- Centres a pallet as a lift raises a fixture under it.
- Datum: underside of the fixture's aluminium bar, on the pin's axis. The bar is 15 mm thick with a reamed 16 mm hole.
- A plastic strip lies on the bar from 15 to 30 mm, with a 16.5 mm hole.
- The seated pallet's plate lies from 30 to 45 mm. Its hole is 17 mm wide (at one of the two pins, a slot 12 mm longer) and opens downward into a 40 mm funnel at 45°.
- The pallet may stand 15 mm out of place.
- With 300 kg aboard, the pin may have to push it sideways with 1 kN, at the tip.
- Thousands of cycles, indoors, unlubricated.
- Two to a fixture, so 200 each year.

The capture range sets the tip. In a 40 mm funnel a 6 mm tip finds its way from (40 - 6) / 2 = 17 mm off, which covers the 15 asked for. The tip widens over 12 mm to a 15.8 mm shank.

The shank runs straight up to 46 mm, 1 mm past the pallet's plate, so the whole hole is guided with 1.2 mm of play. The pin is 58 mm long in all.

A push of 1 kN at the tip has a 43 mm lever above the bar. On the shank that gives 43 N m / 387 mm³ = 111 N/mm², comfortable for C45. The bottom 15 mm are 16.05 mm thick, a press fit in the reamed hole, with a 0.5 mm lead-in. The pin is turned from the tip in one chucking, so tip and seat run true to each other, and then blackened.

The model, in build123d:

```python
"""Locating pin."""

from build123d import *

LEAD_IN = 0.5
TIGHT = 0.05
BAR = (60, 800, 15)
LOCATOR_D = 16
LOCATOR_L = 58
LOCATOR_FIT = LOCATOR_D + TIGHT  # pressed


def section(*points):
    """Half the section of a round piece, as diameter and height."""
    with BuildSketch(Plane.XZ) as half:
        with BuildLine():
            Polyline(*[(d / 2, z) for d, z in points], close=True)
        make_face()
    return half.sketch


LOCATOR_PROFILE = [(LOCATOR_FIT - 2 * LEAD_IN, 0), (LOCATOR_FIT, LEAD_IN), (LOCATOR_FIT, BAR[2]), (LOCATOR_D - 0.2, BAR[2] + 1), (LOCATOR_D - 0.2, LOCATOR_L - 12), (6, LOCATOR_L)]

with BuildPart() as pin:
    revolve(section((0, 0), *LOCATOR_PROFILE, (0, LOCATOR_L)), Axis.Z)

result = pin.part
```
